- Carries the gripper of a palletizing robot: 200 kg in all, turned with up to 1,690 N m.
- Tool side (datum): ISO 9409-1-160-6-M10, that is Ø200 outside, a Ø100 pilot, six M10 on Ø160 and a Ø10 dowel hole.
- The reducer's output lies 28 above: a Ø80 spigot 4 long, six M12 threads on Ø126, 20 deep, the first at 45°, and a Ø10 dowel on radius 63 at 15°, 11 proud.
- Old grease leaves the output at radius 63, 75°. It must come out at the side, through a plug.
- A hose sleeve is caught between flange and output. Its end is Ø46 by 11, under a collar of Ø62 by 4.7.
- A Ø10 pin gauge comes in from the side at 90°, 18.5 above the datum, starting 91 from the axis.
- One per robot, 150 a year.

Six M12 screws of class 12.9, at about 70 kN each, hold 6 × 70 × 0.12 × 0.063 = 3.2 kN m by friction, nearly twice the 1,690 N m. The dowel therefore only sets the angle. It enters a slot that points at the centre, so the spigot alone centres the flange.

The flange is C45, turned from a sawn blank; the tool's threads, its dowel hole and the bolt holes are then made in one set-up. It is Ø200 for the first 10 mm and Ø182 above, which puts the neck at the gauge's 91.

From below, the bore steps from Ø100, 8 deep, to Ø46 for the sleeve, then to Ø80, 9 deep. That last step takes the 4 mm spigot and the 4.7 collar.

The bolts sink 14 deep, which leaves 14 mm under their heads. Grease enters an 8 mm hole with an O-ring seat and leaves through a radial drilling with an M10 x 1 plug.

The model, in FreeCAD:

```python
"""Tool flange."""

from math import atan2, cos, degrees, radians, sin

import FreeCAD as App
import Part
from FreeCAD import Vector


def polar(radius, angle):
    return Vector(radius * cos(radians(angle)), radius * sin(radians(angle)), 0)


def circle(diameter, count, first=0):
    return [polar(diameter / 2, first + 360 * k / count) for k in range(count)]


def turn(axis, angle):
    return App.Placement(Vector(), App.Rotation(axis, angle))


def up(z, point=Vector()):
    """A face at height z that looks up."""
    return App.Placement(point + Vector(0, 0, z), App.Rotation())


def down(z, point=Vector()):
    return up(z, point) * turn(Vector(1, 0, 0), 180)


def radial(radius, angle, z=0):
    """A face on a cylinder about z, which looks outward."""
    return up(z) * turn(Vector(0, 0, 1), angle) * turn(Vector(0, 1, 0), 90) * up(radius)


def drill(at, points, d, depth, sink=None):
    """A pattern of holes under a face. sink: a counterbore's (diameter, depth)."""
    tools = []
    for point in points:
        for diameter, length in [(d, depth)] + ([sink] if sink else []):
            tool = Part.makeCylinder(diameter / 2, length, point, Vector(0, 0, -1))
            tools.append(tool.transformed(at.toMatrix()))
    return tools


def grease_way(at, depth, d=6):
    """A thread M10 x 1 for a nipple or plug, and the drilling behind it."""
    return drill(at, [Vector()], 10, 9) + drill(at, [Vector()], d, depth)


def slot_outline(radius, z):
    a, b = Vector(SLOT_RUN, -radius, z), Vector(SLOT_RUN, radius, z)
    c, d = Vector(-SLOT_RUN, radius, z), Vector(-SLOT_RUN, -radius, z)
    return Part.Wire([
        Part.Arc(a, Vector(SLOT_RUN + radius, 0, z), b).toShape(),
        Part.LineSegment(b, c).toShape(),
        Part.Arc(c, Vector(-SLOT_RUN - radius, 0, z), d).toShape(),
        Part.LineSegment(d, a).toShape(),
    ])


def dowel_slot(at, point, d, depth):
    """A slot for a dowel of diameter d, with its lead-in. It points at the pilot that centres the piece, so that their distance may scatter."""
    place = at * up(0, point) * turn(Vector(0, 0, 1), degrees(atan2(point.y, point.x)))
    radius = (d + SLOT_PLAY) / 2
    slot = Part.Face(slot_outline(radius, 0)).extrude(Vector(0, 0, -depth))
    lead_in = Part.makeLoft([slot_outline(radius, -EDGE_BREAK), slot_outline(radius + EDGE_BREAK, 0)], True, True)
    return [tool.transformed(place.toMatrix()) for tool in (slot, lead_in)]


SLOT_PLAY, SLOT_RUN, EDGE_BREAK = 0.02, 1, 0.5  # a dowel's slot is so much wider than the dowel and runs on so far each way; cut edges are broken by so much
ZERO_PIN = 10  # each axis is mastered at its zero by a pin gauge that joins reamed holes in its two links
DOWEL, DOWEL_DEPTH = (10, 24), 13  # pressed into a reducer's output, it clocks the link by a slot
OUTLET = 8
OUTLET_SEAT = (16, 1.95)
WRIST_OUTLET_ANGLE = 75
FLANGE_HEIGHT = 28
NECK_RADIUS, NECK_LEVEL = 91, 18.5
CHAMFER = 0.8

# ISO 9409-1-160-6-M10
TOOL_FLANGE = [
    # outside, upward
    (100 - CHAMFER, 0), (100, CHAMFER), (100, 10 - CHAMFER), (100 - CHAMFER, 10),
    (NECK_RADIUS, 10), (NECK_RADIUS, FLANGE_HEIGHT - CHAMFER), (NECK_RADIUS - CHAMFER, FLANGE_HEIGHT),
    # inside, downward
    (40 + CHAMFER, FLANGE_HEIGHT), (40, FLANGE_HEIGHT - CHAMFER), (40, 19),
    (23 + CHAMFER, 19), (23, 19 - CHAMFER), (23, 8 + CHAMFER), (23 + CHAMFER, 8),
    (50, 8), (50, CHAMFER), (50 + CHAMFER, 0),
]

TOOL_THREADS = drill(down(0), circle(160, 6), 10, 18)
TOOL_DOWEL = drill(down(0), [polar(80, 30)], 10, 12)
FLANGE_HOLES = drill(down(0), circle(126, 6, 15), 13.5, FLANGE_HEIGHT, sink=(20, 14))
FLANGE_DOWEL = dowel_slot(up(FLANGE_HEIGHT), polar(63, 15), DOWEL[0], DOWEL_DEPTH)
FLANGE_ZERO = drill(radial(NECK_RADIUS, 90, NECK_LEVEL), [Vector()], ZERO_PIN, 12)
FLANGE_OUTLET = drill(up(FLANGE_HEIGHT), [polar(63, WRIST_OUTLET_ANGLE)], OUTLET, FLANGE_HEIGHT - NECK_LEVEL, sink=OUTLET_SEAT)
FLANGE_DRAIN = grease_way(radial(NECK_RADIUS, WRIST_OUTLET_ANGLE, NECK_LEVEL), 34, 9)  # the grease outlet of axis 4

section = Part.Face(Part.makePolygon([Vector(r, 0, z) for r, z in TOOL_FLANGE + TOOL_FLANGE[:1]]))
flange = section.revolve(Vector(0, 0, 0), Vector(0, 0, 1), 360)
for tool in TOOL_THREADS + TOOL_DOWEL + FLANGE_HOLES + FLANGE_ZERO + FLANGE_OUTLET + FLANGE_DRAIN + FLANGE_DOWEL:
    flange = flange.cut(tool)

result = flange.removeSplitter()
Part.show(result)
```
